An optical encoder with its own small bearings sits on the rear end of a motor shaft. Its hub turns with the shaft, and this part keeps its body from turning.

With the shaft's axis as zero, the encoder's base has two M3 threads at (0, ±18). The rear housing has two M3 bosses at (±33, 0), 9 mm across, in the same plane, and the room round them has a radius of about 43 mm. Four bosses for the lid's screws, 8 mm across, stand in that room at 45 degrees to these axes and reach in to a radius of 35.5 mm.

The shaft may run out by 0.02 mm in any direction, at up to 2,500 rpm. The encoder should follow that with no more than 5 N on its bearings, yet stay stiff in rotation, since any twist is a position error. On assembly its zero must be trimmed by at least 2 degrees either way. It works at up to 105 °C. 12,000 a year.

The body must move in two directions but not twist, so I give each direction its own pair of leaves, with a stiff frame between them. The leaves at the encoder's feet give up and down; those at the housing's bosses give sideways. In rotation both pairs are loaded lengthwise, and stay stiff.

Each leaf is 0.8 mm wide in 0.3 mm strip, with about 12 mm free on each side of its pad. As a beam held at both ends that is 15 to 19 N/mm, and four act together: some 60 to 80 N/mm. A run-out of 0.02 mm then costs under 2 N.

Hard 301 stainless stands the endless small bending. A progressive die cuts the two sides of each leaf at different stations, so a thin leaf isn't twisted by the punch. Slots 3 mm between centres at the bosses let the encoder turn by 2.6 degrees either way. Turned that far, the frame still clears the bosses of the lid's screws by 0.6 mm.

The model, in CadQuery:

```python
"""Spring mount. A stiff frame between two crossed pairs of leaves: the encoder follows the shaft's run-out, and can't turn."""

from math import cos, radians, sin
import cadquery as cq

CLEAR = {2: 2.2, 3: 3.4, 4: 4.5, 5: 5.5}
MOUNT_T = 0.3
MOUNT_R = (24, 28)
MOUNT_WING = 33
MOUNT_FEET = 18
LEAF_W, MOUNT_EAR, MOUNT_PAD, MOUNT_SLOT = 0.8, (16, 22), 7, 3


def polar(r, angle):
    return r * cos(radians(angle)), r * sin(radians(angle))


def bolt_circle(d, count, start):
    return [polar(d / 2, start + 360 * k / count) for k in range(count)]


WING_HOLES = bolt_circle(2 * MOUNT_WING, 2, 0)
FEET_HOLES = bolt_circle(2 * MOUNT_FEET, 2, 90)

ear_in, ear_out = MOUNT_EAR
outline = (
    cq.Workplane("XY")
    .circle(MOUNT_R[1])
    .extrude(MOUNT_T)
    .union(cq.Workplane("XY").rect(2 * MOUNT_R[1] + 1, 2 * ear_out).extrude(MOUNT_T))
    .union(
        cq.Workplane("XY")
        .pushPoints([(0, -(ear_in + ear_out) / 2), (0, (ear_in + ear_out) / 2)])
        .rect(2 * MOUNT_WING + LEAF_W, ear_out - ear_in)
        .extrude(MOUNT_T)
    )
    .cut(cq.Workplane("XY").circle(MOUNT_R[0]).extrude(MOUNT_T))
)

# the leaves of the encoder's feet give along y
feet = cq.Workplane("XY").pushPoints(FEET_HOLES)
outline = outline.union(
    feet.rect(sum(MOUNT_R) - MOUNT_FEET / 2, LEAF_W).extrude(MOUNT_T)
).union(
    cq.Workplane("XY").pushPoints(FEET_HOLES).circle(MOUNT_PAD / 2).extrude(MOUNT_T)
)

# those of the wings give along x
wings = cq.Workplane("XY").pushPoints(WING_HOLES)
outline = outline.union(
    wings.rect(LEAF_W, 2 * ear_in).extrude(MOUNT_T)
).union(
    cq.Workplane("XY")
    .pushPoints(WING_HOLES)
    .slot2D(MOUNT_SLOT + MOUNT_PAD - 1, MOUNT_PAD - 1, 90)
    .extrude(MOUNT_T)
)

mount = (
    outline.edges("|Z")
    .filter(lambda e: abs(e.Center().y) > MOUNT_SLOT and abs(e.Center().x) > LEAF_W)
    .fillet(0.5)
    .cut(cq.Workplane("XY").pushPoints(FEET_HOLES).circle(CLEAR[3] / 2).extrude(MOUNT_T))
    .cut(  # slots, to trim the encoder's zero
        cq.Workplane("XY")
        .pushPoints(WING_HOLES)
        .slot2D(MOUNT_SLOT + CLEAR[3], CLEAR[3], 90)
        .extrude(MOUNT_T)
    )
)

result = mount
```
